This part mixes gas with air and spreads the flame of an 18,400 BTU/h hob burner. It runs at about 200 °C and is lifted off for washing. One per hob, 4,000 a year.

Origin on the burner's axis, z = 0 at the rim of the cup it stands on.
- Cup: rim 119.4 mm outside, 116 mm bore. A notch at the rear, 3.2 mm wide at its floor and 3.3 mm deep, fixes the rotation. A post 17.5 mm in front of the axis rises to z = 10.5, 3.6 mm thick at its top.
- Gas jet: 2.1 mm bore, firing upward from z = -18.
- Cap: a loose disc, 140 mm across, with a flat ring at z = 24. Three pegs under it centre in a 127 mm bore.
- Spark electrode: a 5 mm tip at the rear, radius 76.5, z = 15.5 to 17. The gap should be 4 mm.

Primary air must come from above the tray. Put on a smaller burner, with an 86 mm rim 4.8 mm above its tray, the part must visibly tilt.

Eighty-eight flame ports would be slow to cut, so I die cast the head in A380 aluminium with every port open upward; the loose cap closes them. Only the seat for the cap and the outer ring are turned.

The jet fires into a venturi with a 20 mm throat at z = -10, widening by 3 degrees a side. Forty-four ports 5 mm deep alternate with forty-four of 1.5 mm, which carry the flame round. Together they open about 510 mm², so the throat is 0.6 of the port area.

Six thin ribs stand on the cup's rim and hold the ring 9 mm above it. Primary air enters through that gap. Sloping noses on the ribs lead into the bore.

A seventh rib at the rear is the key. It drops into the notch, and its nose is 6 mm longer than the rest, so on a smaller burner's tray it props the head up at one side. The port above it runs down toward the spark, 4 mm from the electrode.

The model, in FreeCAD:

```python
"""Large head. z = 0 is the cup's rim. Primary air enters between the rim and the head's floor. With stock = 0 this is the finished head; the casting has stock on seat and ring."""

from math import radians, tan
import FreeCAD as App
import Part
from FreeCAD import Vector

d, cup, lift, ports, throat = 140, 120, 9, 44, 20
HEAD_H, RING_H, HEAD_WALL, CROWN_IN, CROWN_W = 15, 9, 2.5, 4.5, 2
PORT_W, LONG_PORT, SHORT_PORT = 1.5, 5, 1.5
VENTURI_Z, THROAT_Z, SKIRT, SPARK_PORT_W = -13, -10, 3, 1
RIBS, RIB_T, RIB_NOSE, KEY_H, KEY_NOSE = 6, 2, 6.5, 3, 12.5
SEAT_PLAY = 0.4
CUP_WALL = 2

ORIGIN, Z = Vector(0, 0, 0), Vector(0, 0, 1)


def slope(angle):
    return tan(radians(angle))


def turned(*points):
    """A body of revolution about z through (r, z) points."""
    # the seam lies on +y, where the key and the spark port are
    outline = [Vector(0, r, z) for r, z in points]
    return Part.Face(Part.makePolygon(outline + outline[:1])).revolve(ORIGIN, Z, 360)


def blade(width, z0, z1, draft, x0, x1):
    """A rib or slot along x that widens from z0 up to z1."""
    half, top = width / 2, width / 2 + (z1 - z0) * slope(draft)
    outline = [
        Vector(x0, -half, z0), Vector(x0, half, z0),
        Vector(x0, top, z1), Vector(x0, -top, z1),
    ]
    return Part.Face(Part.makePolygon(outline + outline[:1])).extrude(Vector(x1 - x0, 0, 0))


def around(body, count, start=0):
    """Copies of a body, evenly spaced about z."""
    return [body.rotated(ORIGIN, Z, start + i * 360 / count) for i in range(count)]


def head_rib(step, nose):
    """Its step lies so far under the cup's rim, and its sloping nose leads into the bore"""
    bore, edge, top = cup / 2 - CUP_WALL, d / 2 - 1, lift + SKIRT + 0.5
    return turned(
        (bore - 7, top), (bore - 5.5, -nose), (bore - 3.7, -nose),
        (bore - SEAT_PLAY - 0.05, -step - 1), (bore - SEAT_PLAY, -step),
        (cup / 2 + 0.5, -step), (edge, lift), (edge, top),
    ).common(blade(RIB_T, -nose, top, 1.5, 0, d))


stock = 0

r, t, floor, top = d / 2, throat / 2, lift + SKIRT, lift + HEAD_H
inside, crown = floor + HEAD_WALL, r - CROWN_IN - CROWN_W
mouth = t + (inside - THROAT_Z) * slope(3)

head = turned(
    (t, THROAT_Z), (t + 0.6, VENTURI_Z), (t + 2, VENTURI_Z), (mouth + 1.8, floor - 1), (mouth + 2.8, floor),
    (r - 3.2, floor), (r - 2.2, floor - 1), (r - 2, lift), (r + 1.6 * stock, lift),
    (r + stock, lift + RING_H - 1 - stock * 0.67), (r - 1.8, lift + RING_H),
    (r - CROWN_IN - stock * 0.45, top + stock), (crown + stock * 0.06, top + stock),
    (crown - 0.6, inside + 1), (crown - 1.6, inside), (mouth + 1, inside), (mouth - 0.05, inside - 1),
)

# they stand on the cup's rim
head = head.fuse(around(head_rib(0, RIB_NOSE), RIBS))
# the key; on a smaller cup its long nose tilts the head
head = head.fuse(head_rib(KEY_H, KEY_NOSE).rotated(ORIGIN, Z, 90))

long_port = blade(PORT_W, top - LONG_PORT, top + 1, 4, crown - 2, r)
short_port = blade(PORT_W, top - SHORT_PORT, top + 1, 4, crown - 2, r)
head = head.cut(around(long_port, ports, 90))
head = head.cut(around(short_port, ports, 90 + 180 / ports))

# The port over the key runs down to the spark
spark_port = blade(SPARK_PORT_W, inside + 0.3, top, 2.5, crown - 2, r + 1)
head = head.cut(spark_port.rotated(ORIGIN, Z, 90))

result = head.removeSplitter()
Part.show(result)
```
